The outer half of an artificial finger has no joint of its own, yet should curl round what it holds. Measured from the middle joint's axis, it starts at 6.2 mm on a metal knuckle, whose plug of 8.8 × 7.6 mm enters it by 4.8 mm on the palm side and 7.6 mm at the back. The plug reaches 4 mm to the palm side of the axis and 3.6 mm behind it, and has a 1.5 mm cross hole 9.8 mm out and 1.5 mm behind the axis. A rope's eye swivels on the palm side in a 4.5 mm slot, which runs on up to about 10 mm. A silicone cap 23 mm high, 14.2 × 12.8 mm at its base, is stretched over the end. Its cavity is 16 mm deep, 8 × 7 mm at the mouth, 9 × 8 mm just behind, and tapers to 6.4 × 5.4 mm. The fingertip should end 50 to 52 mm out. It takes 50 N on the pad, about 40 mm out, and must be exchangeable. Quantity: 1,000 a year.

Weight far out on a finger costs torque, so this link is a hollow moulding in glass-filled nylon. Its outer end leans 20° toward the palm, which replaces the missing joint.

The socket fits the plug with 0.08 mm a side at the mouth, which the draft takes up by the plug's far end, and runs on up the link as a drafted core, leaving walls of about 2.4 to 3.1 mm at the mouth. It stops 1.8 mm below the cap's seat. The plug carries the bending, so one 1.5 mm cross pin is enough to keep the link on, and driving it out frees the link. A notch in the palm-side wall clears the rope's eye.

The socket's mouth is the weakest place. 50 N at 40 mm bends it with 1.7 N m, and the plug's palm side reaches only 4.8 mm in. Its end then presses with about 520 N on the wall beside the notch: some 55 MPa on average and about twice that at the edge, while moist glass-filled nylon breaks at about 110 MPa. The pin and the knuckle's shoulder take a share, but how much is open, so a moist link must be loaded with 50 N on its pad before the series starts.

The post for the cap is slender too. Pockets in both sides leave an I-section with a 1.8 mm web, which avoids a thick lump of nylon. With 50 N at 14 mm it sees about 16 MPa. The gate sits on the post's tip, hidden by the cap.

CAD program (CadQuery, mm):

```python
"""Long upper link."""

import math
import cadquery as cq

DRAFT, FINE_DRAFT, SHUT_DRAFT = 1, 0.6, 3
HALF_W = 7.25
FINGERS = {"index": (-28.5, 3, 92.5, -3, 35, 51), "middle": (-8.5, 5, 97, 0, 42, 51),
           "ring": (12.7, 5, 94.7, 2, 42, 42), "little": (33.5, 3, 87.7, 4, 35, 37)}
UPPER_SHOULDER = 6.2
EYE_SLOT = 2.25
EYE_SLOT_TOP = 10.5
TIP_BEND = 20
PLUG_HALF = 4.4
PLUG_Y = (-4, 3.6)
PLUG_R = 1.5
PLUG_PLAY = 0.08
LINK_PIN = (1.5, 9.8)
LINK_ROOF, CORE_WEB = 1.8, 1.8
HOOK_PIN = 1.5
FINGERTIP = [(0, 7.1, -6.4, 6.4), (7, 7.1, -6.4, 6.2), (14, 6.8, -6, 5.8), (18.5, 5.9, -4.7, 5.2), (21.5, 4.1, -2.6, 4.1), (23, 1.5, -0.1, 2.3)]
FINGERTIP_CORE = [(0, 8, 7), (3, 8, 7), (3.4, 9, 8), (16, 6.4, 5.4)]
FINGERTIP_POCKETS = [[(-1.9, 0.6, 0.8), (1.9, 0.6, 0.8), (1.2, 14, 0.8), (-1.2, 14, 0.8)]]


def tip_seat(length):
    """Where the cap stands on an upper link of that length."""
    return cq.Location((0, -0.6, length - FINGERTIP[-1][0] + 0.5), (TIP_BEND, 0, 0))


def outline(corners, z):
    """A polygon at a height; a third number, the same for all corners, rounds them."""
    wire = cq.Wire.makePolygon([(corner[0], corner[1], z) for corner in corners], close=True)
    if len(corners[0]) == 3:
        wire = wire.fillet2D(corners[0][2], wire.Vertices())
    return wire


def rectangle(us, vs, radius=None):
    return [(us[i], vs[k], *([radius] if radius else [])) for i, k in ((0, 0), (1, 0), (1, 1), (0, 1))]


def both(size):
    return -size, size


def tapered(corners, start, end, draft):
    """A convex counterclockwise polygon between two heights, with sides that lean out by the draft on the way; a third number rounds the corners."""
    grow = abs(end - start) * math.tan(math.radians(draft))
    points = [cq.Vector(*corner[:2]) for corner in corners]
    normals = [(b - a).normalized().cross(cq.Vector(0, 0, 1)) for a, b in zip(points, [*points[1:], points[0]])]
    moved = [point + (a + b) * (grow / (1 + a.dot(b))) for point, a, b in zip(points, [normals[-1], *normals], normals)]
    grown = [(point.x, point.y, *(radius + grow for radius in corner[2:])) for point, corner in zip(moved, corners)]
    return cq.Solid.makeLoft([outline(corners, start), outline(grown, end)], True)


def oval(xs, ys, fullness, count=24):
    """A closed section; fullness 2 is an ellipse and 8 nearly square."""
    points = []
    for k in range(count):
        c, s = -math.sin(2 * math.pi * k / count), math.cos(2 * math.pi * k / count)
        r = (abs(c) ** fullness + abs(s) ** fullness) ** (-1 / fullness)
        points.append(cq.Vector(sum(xs) / 2 + r * c * (xs[1] - xs[0]) / 2, sum(ys) / 2 + r * s * (ys[1] - ys[0]) / 2, 0))
    return cq.Wire.assembleEdges([cq.Edge.makeSpline(points, periodic=True, parameters=list(range(count + 1)))])


def core_body(rows):
    """The barbed core over which a cap is drawn."""
    return cq.Solid.makeLoft([outline(rectangle(both(w / 2), both(d / 2), 0.36 * min(w, d)), z) for z, w, d in rows], True)


def cap_section(row, fullness):
    z, half, front, back = row
    return oval(both(half), (front, back), fullness).moved(cq.Location((0, 0, z)))


def core_pockets(pockets):
    side_plane = cq.Plane.named("YZ").location
    return [tapered(corners, side * CORE_WEB / 2, side * 10, DRAFT).moved(side_plane) for corners in pockets for side in (-1, 1)]


def gate_flat(seat, rows):
    """The middle of the level flat on a core's tip, where it is gated."""
    height, _, depth = rows[-1]
    x, y, z = (seat * cq.Location((0, 0, height))).toTuple()[0]
    return x, y + depth / 4, z


def upper_body(length):
    seat = tip_seat(length)
    seat_z = seat.toTuple()[0][2]
    root = oval(both(HALF_W), (-6.5, 6.8), 4).moved(cq.Location((0, 0, UPPER_SHOULDER)))
    waist = oval(both(7.2), (-6.3, 6.7), 3.4).moved(cq.Location((0, 0, (UPPER_SHOULDER + seat_z) / 2), (TIP_BEND / 2.5, 0, 0)))
    core = core_body(FINGERTIP_CORE).cut(*core_pockets(FINGERTIP_POCKETS)).moved(seat)
    above_gate = cq.Workplane("XY", origin=gate_flat(seat, FINGERTIP_CORE)).rect(20, 20).extrude(5)
    return (
        cq.Workplane(obj=cq.Solid.makeLoft([root, waist, cap_section(FINGERTIP[0], 3).moved(seat)]))
        .union(cq.Workplane(obj=core))
        .cut(above_gate)
    )


def upper_room(length):
    """The socket for the knuckle's plug, which runs on up the link, and the notch for the rope's eye."""
    mouth = rectangle(both(PLUG_HALF + PLUG_PLAY), (PLUG_Y[0] - PLUG_PLAY, PLUG_Y[1] + PLUG_PLAY), PLUG_R)
    roof = (
        cq.Workplane(cq.Plane(tip_seat(length)))
        .workplane(offset=-LINK_ROOF)
        .rect(20, 60)
        .extrude(40 + LINK_ROOF)
    )
    notch = tapered(rectangle(both(EYE_SLOT + 0.1), (-8, 0)), EYE_SLOT_TOP, UPPER_SHOULDER, SHUT_DRAFT)
    return (
        cq.Workplane(obj=tapered(mouth, UPPER_SHOULDER, length, -FINE_DRAFT))
        .cut(roof)
        .union(cq.Workplane(obj=notch))
    )


length = FINGERS["middle"][5]

pin = cq.Workplane("YZ", origin=(0, *LINK_PIN)).circle(HOOK_PIN / 2).extrude(HALF_W + 1, both=True)

result = upper_body(length).cut(upper_room(length)).cut(pin)
```
